An underwater arm's shoulder drive needs a sealed housing that also holds the upper-arm tube. The datum is the drive's mouth, z 0.

- Gland: 109.9 mm rim, M106 × 1 thread ending by z 13.
- Bearing: 100 mm outside, z 13 to 26.
- Gear: 90 mm pilot, flange seated at z 56, twelve M5 on a 100 mm circle reaching 11 mm. Motor unit up to 112.4 mm across.
- Cover: seated at z 141, 112.9 mm plug, eight M2 on a 118 mm circle.
- Tube: axis square to the drive at z 83. Its 75.9 mm plug ends 68.5 mm from the drive axis; its 80 mm outside starts at 95.7 mm. It has ten M5 threads, 10 mm deep, at 30° steps on a 60 mm circle. The two places nearest the mouth are empty, with a 3 mm dowel between them.
- Cables: two 2.2 mm wires and a 2 mm cable run from the drive into the tube, through a 50 mm hole in the tube's foot.
- Tube screws must stay dry and go in before the gear.
- 250 N m peak, 20 bar of sea water.
- 60 a year.

The tube's screws shape this housing. They must stay dry, so their heads have to sit inside the barrel, where the gear's ledge is in the way.

I leave a 6 mm floor under the tube and mill a room behind it with a T-slot cutter. The room is 77 mm wide, and is cut off flat 0.5 mm short of the ledge. Ten heads fit, and an angle head reaches them through the open rear.

The rest is milled from 6061-T6 billet, with the seats turned and fine-bored; 60 a year doesn't call for a casting pattern. The 125 mm barrel has a 113 mm bore, and 20 bar gives 2 × 62.5 / 6 = 21 MPa of hoop stress in its wall.

The branch starts at 99 mm, which leaves metal round the screw room. A 45° cone then brings it down to the tube's 80 mm. The 76 mm socket is 27 mm deep, so the tube is well guided and its O-rings have a long bore to seal in. The outside is hard anodised and painted. The bores for gland, cover and tube are hard anodised too, since the sea reaches in as far as their O-rings, but they stay unpainted.

CAD program (FreeCAD, mm):

```python
"""Shoulder housing."""

import math
import FreeCAD as App
import Part
from FreeCAD import Vector

EDGE, BREAK, LEAD = 0.3, 0.2, 0.6  # broken edge; the same beside a seam; lead-in
RELIEF = 1.5
PITCH = {2: 0.4, 2.5: 0.45, 3: 0.5, 4: 0.7, 5: 0.8, 6: 1, 8: 1.25}
CLEARANCE = {2: 2.4, 2.5: 2.9, 3: 3.4, 4: 4.5, 5: 5.5, 6: 6.6, 8: 9}
HEAD = {2: 3.8, 2.5: 4.5, 3: 5.5, 4: 7, 5: 8.5, 6: 10, 8: 13}  # ISO 4762
DOWEL, DOWEL_LENGTH = 3, 8
COVER_RIM = 4
COVER_SCREW = 2
COVER_SCREW_LENGTH = 6
COVER_SINK_DEPTH = 2.2
AIR = 0.5  # between what turns and what stands
GLAND_LAND = 4.5

# The large joint, with the stations along its axis: z = 0 is the housing's mouth, +z leads to the cover.
outside, blend, cover_screws, cover_circle, bore = 125, 4, 8, 118, 113
gland, gland_bore, gland_thread = 13, 110, 106
journal, bearing_outside, bearing_width, nut = 70, 100, 13, 4
cup_wall, cup_length, boss = 0.7, 42, 3.2
spline_width, spline_pilot = 14, 90
ties, tie, tie_length, tie_circle, case_flange = 12, 5, 30, 100, 5
bearing_rear = gland + bearing_width
hub_end = bearing_rear + nut
boss_seat = hub_end + AIR + cup_wall - boss
gear_rear = boss_seat + cup_length
ledge = gear_rear - spline_width
tie_seat = gear_rear + case_flange  # a slim case is held by its flange

front, rear, branch, reach = 83, 62, 99, 80
housing_end = front + rear - COVER_RIM
UPPER_TUBE = 80
FLARE_BLEND = 8
collar_cone, collar_edge, collar_nose = 82, 3, 95.5
end_socket, end_floor, end_hole = 76, 68.5, 50
end_screws, end_screw, end_circle = 12, 5, 60
SHOULDER_FLOOR, HEAD_ROOM, HEAD_ROOM_CORNER, LEDGE_CLEAR = 6, 77, 20, 0.5
SHOULDER_SEAT = end_floor - SHOULDER_FLOOR


def turned(points):
    """Revolves a closed contour of (diameter, z) points about the z axis."""
    corners = [Vector(d / 2, 0, z) for d, z in points]
    face = Part.Face(Part.makePolygon(corners + corners[:1]))
    return face.revolve(Vector(0, 0, 0), Vector(0, 0, 1), 360)


def round_about(circle, count, phase=0):
    return [(circle / 2 * math.cos(a), circle / 2 * math.sin(a)) for a in (math.radians(phase + 360 * k / count) for k in range(count))]


def level(z):
    """The face at this height that looks up."""
    return App.Placement(Vector(0, 0, z), App.Rotation())


def branch_face(reach):
    """The plane across the branch at this distance from the barrel's axis."""
    return App.Placement(Vector(reach, 0, front), App.Rotation(Vector(0, 0, 1), Vector(0, -1, 0), Vector(1, 0, 0)))


def drilled(d, depth, core, deep):
    """One hole as a cutter below z = 0, with the point that the drill leaves."""
    point = core / 2 / math.tan(math.radians(70))
    return turned([(0, 0), (d, 0), (d, -depth), (core, -depth), (core, -deep), (0, -deep - point)])


def tapped(d, engaged):
    """A tapped hole: the thread goes two pitches past the screw's tip."""
    pitch = PITCH[d]
    depth = round(engaged + 2 * pitch, 1)
    return drilled(d, depth, round(d - pitch, 2), depth + 2 * pitch)


def holes(face, spots, cutter):
    """The cutters of a hole pattern, each in its place."""
    return [cutter.transformed((face * App.Placement(Vector(x, y, 0), App.Rotation())).toMatrix()) for x, y in spots]


def barrel_with_branch():
    """The outside of a T-housing: barrel, branch and the blend between them. The barrel's rims are broken."""
    barrel = Part.makeCylinder(outside / 2, housing_end)
    barrel.rotate(Vector(0, 0, 0), Vector(0, 0, 1), 180)
    arm = Part.makeCylinder(branch / 2, reach, Vector(0, 0, front), Vector(1, 0, 0))
    body = barrel.fuse(arm).removeSplitter()
    body = body.makeFillet(blend, [e for e in body.Edges if not isinstance(e.Curve, (Part.Line, Part.Circle))])
    rims = [e for e in body.Edges if min(abs(e.CenterOfMass.z), abs(e.CenterOfMass.z - housing_end)) < 1e-4]
    return body.makeChamfer(BREAK, rims)


def collar():
    """From the branch's last full diameter to the nose."""
    def at(x, radius):
        return Vector(x, 0, front + radius)

    wide, slim = branch / 2, UPPER_TUBE / 2
    cone_top = collar_cone + wide - slim
    half = math.radians(22.5)
    leg = collar_edge * math.tan(half)
    flare_leg = FLARE_BLEND * math.tan(half)
    slope, flare_slope = leg * math.sqrt(0.5), flare_leg * math.sqrt(0.5)

    edge_start = at(collar_cone - leg, wide)
    edge_middle = at(collar_cone - leg + collar_edge * math.sin(half), wide - collar_edge * (1 - math.cos(half)))
    edge_end = at(collar_cone + slope, wide - slope)
    flare_start = at(cone_top - flare_slope, slim + flare_slope)
    flare_middle = at(cone_top + flare_leg - FLARE_BLEND * math.sin(half), slim + FLARE_BLEND * (1 - math.cos(half)))
    flare_end = at(cone_top + flare_leg, slim)

    wire = Part.Wire([
        Part.makePolygon([at(reach, 0), at(reach, wide), edge_start]),
        Part.Arc(edge_start, edge_middle, edge_end).toShape(),
        Part.LineSegment(edge_end, flare_start).toShape(),
        Part.Arc(flare_start, flare_middle, flare_end).toShape(),
        Part.makePolygon([flare_end, at(collar_nose - BREAK, slim), at(collar_nose, slim - BREAK), at(collar_nose, 0), at(reach, 0)]),
    ])
    return Part.Face(wire).revolve(Vector(0, 0, front), Vector(1, 0, 0), 360)


def drive_cavity():
    """Gland seat, thread, bearing seat and the gear's pilot, from the mouth inward, then the barrel's bore to the cover."""
    thread_from = GLAND_LAND + AIR
    behind = round(journal + (bearing_outside - journal) * 0.7, 1)
    return turned([
        (0, 0), (gland_bore + 1, 0), (gland_bore, 1), (gland_bore, thread_from), (gland_thread, thread_from), (gland_thread, gland),
        (bearing_outside + 2 * EDGE, gland), (bearing_outside, gland + EDGE), (bearing_outside, bearing_rear),
        (behind, bearing_rear), (behind, hub_end + 1), (spline_pilot, hub_end + 1), (spline_pilot, ledge - EDGE),
        (spline_pilot + 2 * EDGE, ledge), (bore, ledge), (bore, housing_end - 1), (bore + 0.8, housing_end), (0, housing_end)])


def mouth_relief():
    inside, outer = gland_thread - 2, gland_thread + 0.4
    return turned([(inside, gland - RELIEF), (outer, gland - RELIEF), (outer, gland), (inside, gland)])


def socket():
    hollow = turned([
        (0, 0), (end_hole, 0), (end_hole, end_floor), (end_socket, end_floor),
        (end_socket, collar_nose - LEAD), (end_socket + 2 * LEAD, collar_nose), (0, collar_nose)])
    return hollow.transformed(branch_face(0).toMatrix())


# From the branch's axis to the side of the head room that lies toward the gear's ledge.
head_room_flat = front - ledge - LEDGE_CLEAR


def head_room():
    """A round pocket with one flat side and rounded corners."""
    radius, corner = HEAD_ROOM / 2, HEAD_ROOM_CORNER
    cx = corner - head_room_flat
    cy = math.sqrt((radius - corner) ** 2 - cx ** 2)
    turn = math.atan2(cy, cx)
    middle = (turn + math.pi) / 2
    tx, ty = radius * math.cos(turn), radius * math.sin(turn)
    mx, my = cx + corner * math.cos(middle), cy + corner * math.sin(middle)
    wire = Part.Wire([
        Part.Arc(Vector(tx, -ty, 0), Vector(radius, 0, 0), Vector(tx, ty, 0)).toShape(),
        Part.Arc(Vector(tx, ty, 0), Vector(mx, my, 0), Vector(-head_room_flat, cy, 0)).toShape(),
        Part.LineSegment(Vector(-head_room_flat, cy, 0), Vector(-head_room_flat, -cy, 0)).toShape(),
        Part.Arc(Vector(-head_room_flat, -cy, 0), Vector(mx, -my, 0), Vector(tx, -ty, 0)).toShape(),
    ])
    pocket = Part.Face(wire).extrude(Vector(0, 0, -SHOULDER_SEAT / 2))
    return pocket.transformed(branch_face(SHOULDER_SEAT).toMatrix())


def shoulder_spots():
    """They lie in line with the elbow's twelve. The two behind the gear's ledge take no screw, and the dowel stands between them."""
    return [spot for spot in round_about(end_circle, end_screws, 180 / end_screws) if HEAD[end_screw] / 2 - spot[0] < head_room_flat]


SHOULDER_DOWEL = (-end_circle / 2, 0)

cover_hole = tapped(COVER_SCREW, COVER_SCREW_LENGTH - COVER_RIM + COVER_SINK_DEPTH)
ledge_hole = tapped(tie, tie_length - tie_seat + ledge)
screw_hole = Part.makeCylinder(CLEARANCE[end_screw] / 2, SHOULDER_FLOOR, Vector(0, 0, -SHOULDER_FLOOR))
dowel_hole = drilled(DOWEL, DOWEL_LENGTH / 2, DOWEL - 0.1, DOWEL_LENGTH / 2 + 1)

cutters = [
    *holes(level(housing_end), round_about(cover_circle, cover_screws), cover_hole),
    *holes(level(ledge), round_about(tie_circle, ties), ledge_hole),
    *holes(branch_face(end_floor), shoulder_spots(), screw_hole),
    *holes(branch_face(end_floor), [SHOULDER_DOWEL], dowel_hole),
]

piece = barrel_with_branch().fuse(collar()).removeSplitter()
for hollow in (drive_cavity(), mouth_relief(), socket(), head_room()):
    piece = piece.cut(hollow)
result = piece.cut(cutters).removeSplitter()
Part.show(result)
```
